Please design the driving screw of a right-angle reducer. Positions are along its axis from the point over the wheel, with minus towards the motor.

It drives a bronze wheel of 40 teeth, 38 mm wide, 130 mm away. The wheel's teeth call for one right-hand start, normal module 5, 54 mm reference diameter, 15.78 mm lead and 20° flanks. Two taper roller bearings carry it: 45 mm bore, 32 mm wide, against a shoulder at -98; and 30 mm bore, 20.75 mm wide, against one at 108.75. A 45 mm seal lip runs between -162 and -154. The motor's 28 mm shaft, with an 8 mm key, reaches in to -125.

It turns at 1,400 rpm either way, sliding at 4 m/s in oil. A jam brings 76 N m of torque, 24 kN of thrust and 840 N m of bending at the middle. It is fitted from the motor end, past the wheel. Quantity: 3,000 a year.

Sliding at 4 m/s calls for hard, smooth flanks on a tough core. So the worm is 20MnCr5, turned and threaded from bar, case-hardened, then ground on flanks, journals and socket.

The thread is 64 mm over its tips and 41.5 mm at its root. In a jam the root sees 840,000 / 7,020 mm³ = 120 MPa in bending. Full thread runs for 74 mm, and its ends taper into 41 mm necks where the tool runs out. The tail collar is only 38 mm, so that it passes the wheel during fitting.

The motor's shaft plugs straight into a socket in the 45 mm journal, which saves a coupling. Behind the ground bore, a wider recess gives the keyway broach somewhere to leave its chips. That leaves 4.5 mm of wall, enough for 76 N m. A centre hole in the tail supports the worm for turning and grinding.

CAD program (build123d, mm):

```python
"""Worm."""

from math import asin, cos, degrees, pi, radians, tan
from build123d import *

MODULE = 5
PRESSURE_ANGLE = 20
WORM_R = 27
LEAD_ANGLE = degrees(asin(MODULE / (2 * WORM_R)))
LEAD = pi * MODULE / cos(radians(LEAD_ANGLE))
WORM_TIP_R, WORM_ROOT_R = WORM_R + MODULE, WORM_R - 1.25 * MODULE
ROOT_FLAT = LEAD / 2 - 2 * (WORM_R - WORM_ROOT_R) * tan(radians(PRESSURE_ANGLE))
INPUT_D = 45
INPUT_W = 32
TAIL_D = 30
TAIL_W = 20.75
PRESS, TRACK_PLAY = 0.02, 0.04  # bearings sit on m6 and in H7, and slip over the h9 seal tracks
BLEND = 3
LEFT = -145
TAIL_CUP_X = 129.5  # back of the far bearing
FLANGE_SPIGOT = 15
INPUT_SHOULDER = LEFT + FLANGE_SPIGOT + INPUT_W
TAIL_SHOULDER = TAIL_CUP_X - TAIL_W
WORM_START, WORM_END, THREAD_Z, NECK_Z, CENTRE_HOLE = -178, 130, 37, 75, 6
INPUT_COLLAR_R, TAIL_COLLAR_R = 27, 19  # the tapered tail leads the worm past the wheel's throat
SOCKET_D, SOCKET_KEY_W, SOCKET_KEY_R = 28.03, 8, 17.3  # 28 F7 for the 28 j6 x 60 motor shaft, DIN 6885
SOCKET_DRILL, SOCKET_DEPTH, CHIP_ROOM, CHIP_R = 25, 62, 8, 18


def turned(outline, blends=(), radius=BLEND):
    """A body of revolution about z from (r, z) corners; those listed in blends are rounded."""
    with BuildPart() as body:
        with BuildSketch(Plane.XZ) as section:
            Polygon(*outline, align=None)
            if blends:
                fillet([section.vertices().sort_by_distance(outline[k])[0] for k in blends], radius)
        revolve(axis=Axis.Z)
    return body.part


def worm_journals(stock=0):
    """The (r, z) corners of the input and the tail journal, each from its end to the rim of its shoulder."""
    track, seat, tail = (INPUT_D - TRACK_PLAY) / 2 + stock, (INPUT_D + PRESS) / 2 + stock, (TAIL_D + PRESS) / 2 + stock
    front, back = INPUT_SHOULDER - stock, TAIL_SHOULDER + stock
    return ([(track - 1.5, WORM_START), (track, WORM_START + 4), (track, front - INPUT_W - 2), (seat, front - INPUT_W), (seat, front - 0.7), (seat + 0.7, front), (INPUT_COLLAR_R, front)],
            [(tail - 1, WORM_END), (tail, WORM_END - 1), (tail, back + 0.7), (tail + 0.7, back), (TAIL_COLLAR_R, back)])


def worm_waist():
    """The (r, z) corners between the shoulders, from the motor end; the necks let the thread run out."""
    neck, foot = WORM_ROOT_R - 0.25, THREAD_Z + 23
    return [(INPUT_COLLAR_R, INPUT_SHOULDER + 12), (neck, -NECK_Z), (neck, -foot), (WORM_TIP_R, -THREAD_Z),
            (WORM_TIP_R, THREAD_Z), (neck, foot), (neck, NECK_Z), (TAIL_COLLAR_R, TAIL_SHOULDER - 12)]


front, tail = worm_journals()
wide = ROOT_FLAT / 2 + (WORM_TIP_R + 1 - WORM_ROOT_R) * tan(radians(PRESSURE_ANGLE))
with BuildPart() as gap:  # one turn of the thread's gap
    with BuildLine():
        Helix(LEAD, LEAD, WORM_R)
    with BuildSketch(Plane.XZ):
        Polygon((WORM_ROOT_R, -ROOT_FLAT / 2), (WORM_TIP_R + 1, -wide), (WORM_TIP_R + 1, wide), (WORM_ROOT_R, ROOT_FLAT / 2), align=None)
    sweep(is_frenet=True)
with BuildPart() as worm:
    add(turned([(0, WORM_START), *front, *worm_waist(), *tail[::-1], (CENTRE_HOLE * tan(radians(30)), WORM_END), (0, WORM_END - CENTRE_HOLE)]), rotation=(0, 0, 90))
    for k in range(-4, 4):
        add(Pos(0, 0, k * LEAD) * gap.part, mode=Mode.SUBTRACT)
    floor = WORM_START + SOCKET_DEPTH
    add(turned([(0, WORM_START), (SOCKET_D / 2 + 1, WORM_START), (SOCKET_D / 2, WORM_START + 1), (SOCKET_D / 2, floor - CHIP_ROOM),
                (CHIP_R, floor - CHIP_ROOM), (CHIP_R, floor - 2), (SOCKET_DRILL / 2, floor - 2), (SOCKET_DRILL / 2, floor),
                (0, floor + SOCKET_DRILL / 2 * tan(radians(20)))]), mode=Mode.SUBTRACT)
    with Locations((0, 0, WORM_START)):
        Box(SOCKET_KEY_R, SOCKET_KEY_W, SOCKET_DEPTH - CHIP_ROOM / 2, align=(Align.MIN, Align.CENTER, Align.MIN), mode=Mode.SUBTRACT)

result = worm.part
```
